Design the planet wheel of a low-backlash gearbox that has three of them; 12,000 are needed a year. It meshes with a 24-tooth sun and a fixed 96-tooth ring, both straight-toothed, module 0.7, 20 degrees, with teeth of full thickness, at 21 mm from the gearbox axis. It turns on a 9.997 mm pin through a needle cage 10 x 14 x 13 mm, at 3,200 rpm, both ways, in oil. The carrier's window is 15.2 mm wide, and a thrust washer 18 mm across and 1 mm thick goes on each side. The washers must stay centred while the wheel is slid into the window without its pin. Each mesh carries 202 N at peak and should have 0.02 mm of backlash; the needles may have 0.015 mm of play.

The centre distance fixes the teeth: 2 x 21 / 0.7 - 24 = 36. Sun and ring have teeth of full thickness, so this wheel's are 0.02 mm thin and give both meshes their backlash.

At 202 N the contact pressure on the sun is about 600 MPa, and the bore is also a needle race. Both need a hard skin, so the wheel is hobbed from 16MnCr5 and case-hardened. The case is only 0.14 mm deep, a fifth of the module, to keep the small teeth tough inside. The wheel grows by about 0.075% as it hardens, which thickens the teeth at the pitch circle by 2 x 12.6 x 0.00075 x tan 20 = 0.007 mm. They are therefore hobbed 0.027 mm thin; the program draws them as hardened, 0.02 mm thin. The race is ground to 14.009 mm, which leaves the 2 mm needles 0.012 mm of play.

A recess 18.2 mm across and 0.5 mm deep in each face holds a washer central until the pin is in. The wheel is 14 mm wide, so wheel and washers take 15 mm of the window and 0.2 mm remains as end play. The tooth ends have 0.6 mm chamfers.

CAD program (CadQuery, mm):

```python
"""Planet. A recess in each face keeps a thrust washer on the bore's axis until the pin is in."""

from math import acos, cos, degrees, radians, sin, tan
import cadquery as cq

NEEDLE_CAGE = (10, 14, 13)
PLANET_BORE = NEEDLE_CAGE[1] + 0.009
MODULE, PRESSURE_ANGLE, BACKLASH = 0.7, 20, 0.02
TOOTH_LEAD = 0.6
PLANET_TEETH = 36
WASHER_D = 18
WASHER_RECESS = 0.5
PLANET_W = NEEDLE_CAGE[2] + 2 * WASHER_RECESS


def polar(radius, angle):
    return radius * cos(radians(angle)), radius * sin(radians(angle))


def flank_angle(teeth, radius, backlash=0):
    """Half the angle that an involute tooth takes at a radius."""
    pitch_r, alpha = MODULE * teeth / 2, radians(PRESSURE_ANGLE)
    roll = acos(min(pitch_r * cos(alpha) / radius, 1))
    return 90 / teeth + degrees(tan(alpha) - alpha - tan(roll) + roll - backlash / 2 / pitch_r)


def gear_outline(teeth, backlash=0, addendum=MODULE, dedendum=1.25 * MODULE):
    """Involute teeth, the first on the x axis."""
    root, tip = MODULE * teeth / 2 - dedendum, MODULE * teeth / 2 + addendum
    flank = [(r := root + (tip - root) * k / 5, flank_angle(teeth, r, backlash)) for k in range(6)]
    pitch = 360 / teeth
    gear = cq.Workplane("XY").moveTo(*polar(root, -flank[0][1]))
    for k in range(teeth):
        middle = k * pitch
        rising = [polar(r, middle - half) for r, half in flank]
        falling = [polar(r, middle + half) for r, half in flank[::-1]]
        gear = (
            gear.spline(rising[1:], includeCurrent=True)
            .threePointArc(polar(tip, middle), falling[0])
            .spline(falling[1:], includeCurrent=True)
            .threePointArc(polar(root, middle + pitch / 2), polar(root, middle + pitch - flank[0][1]))
        )
    return gear.close()


PLANET_TIP_D = MODULE * (PLANET_TEETH + 2)
RECESS_D = WASHER_D + 0.2

blank = (
    cq.Workplane("XY")
    .circle((PLANET_TIP_D + 0.02) / 2)
    .extrude(PLANET_W)
    .edges("%CIRCLE")
    .chamfer(TOOTH_LEAD)
    .faces(">Z").workplane()
    .hole(PLANET_BORE)
    .faces(">Z").workplane()
    .circle(RECESS_D / 2)
    .cutBlind(-WASHER_RECESS)
    .faces("<Z").workplane()
    .circle(RECESS_D / 2)
    .cutBlind(-WASHER_RECESS)
    .edges("%CIRCLE")
    .edges(cq.selectors.RadiusNthSelector(0))
    .chamfer(0.3)
)

result = gear_outline(PLANET_TEETH, BACKLASH).extrude(PLANET_W).intersect(blank)
```
